Under each hip of a small biped, a fork's web of 1.2 mm aluminium, 20 mm wide, twists as it carries roll torque forward to a servo horn; this part must stiffen it. From the pitch axis, measured to the rear, the horn's centre is at 8 mm, with an 8 mm hole round its central screw. The horn's two rear M2 threads are at 13 mm, and the web has two 2.2 mm holes at 47 mm; all lie 5 mm either side of the middle. On its middle line the web also has two 8 mm lightening holes, at 22 and 34 mm. The web's rear fold begins at 50.8 mm. Ahead of 10 mm, a turning disc sweeps the space under the web. The torque is 0.78 N m on one leg and 2 N m at stall. Two are needed a year.

Twist falls with the cube of thickness. Over the 34 mm between the screw rows, the bare web would twist 780 × 34 / (26,000 × 11.5) = 0.089 rad, about 5°, with the robot on one leg, and its two lightening holes add about 1°. A 3 mm plate of the same width has 15 times the stiffness and brings this to about 0.3°, before play in the screws. I cut it flat from 5052 aluminium, 20 × 40 mm. It starts at 10.5 mm, just behind the disc's sweep, and ends at 50.5 mm, before the fold. The front edge is notched by the horn's 8 mm hole. The two front holes are 2.2 mm, so the horn's own screws pass through. The two rear ones are tapped M2, as 3 mm gives over seven turns and saves loose nuts.

CAD program (build123d, mm):

```python
"""Hip plate. Carries the roll servo's torque along a hip yoke's web to the yaw horn."""

from build123d import *

STRIP = 20  # width at horns and bearings
CORNER = 2
M2 = 2
M2_CLEAR = 2.2
HORN_HOLE = 8
HORN_SQUARE = 10
HORN_HOLES = [(i * HORN_SQUARE / 2, j * HORN_SQUARE / 2) for i in (-1, 1) for j in (-1, 1)]
HIP_YAW_BACK = 8  # yaw axis behind the pitch axis
WEB_SCREWS_Y = (-5, 47)  # through a roll yoke's web
HIP_PLATE_T, HIP_PLATE_Y = 3, (10.5, 50.5)  # under the hip yoke's web, behind the sweep of the thigh's horn
SOLE_SCREWS = [(x, y) for y in WEB_SCREWS_Y for x in (-5, 5)]

front, rear = HIP_PLATE_Y
with BuildPart() as plate:
    with BuildSketch():
        with Locations((0, (front + rear) / 2)):
            RectangleRounded(STRIP, rear - front, CORNER)
        with Locations((0, HIP_YAW_BACK)):
            Circle(HORN_HOLE / 2, mode=Mode.SUBTRACT)
            with Locations(*HORN_HOLES[1::2]):
                Circle(M2_CLEAR / 2, mode=Mode.SUBTRACT)
        with Locations(*SOLE_SCREWS[2:]):
            Circle(M2 / 2, mode=Mode.SUBTRACT)
    extrude(amount=HIP_PLATE_T)

result = plate.part
```
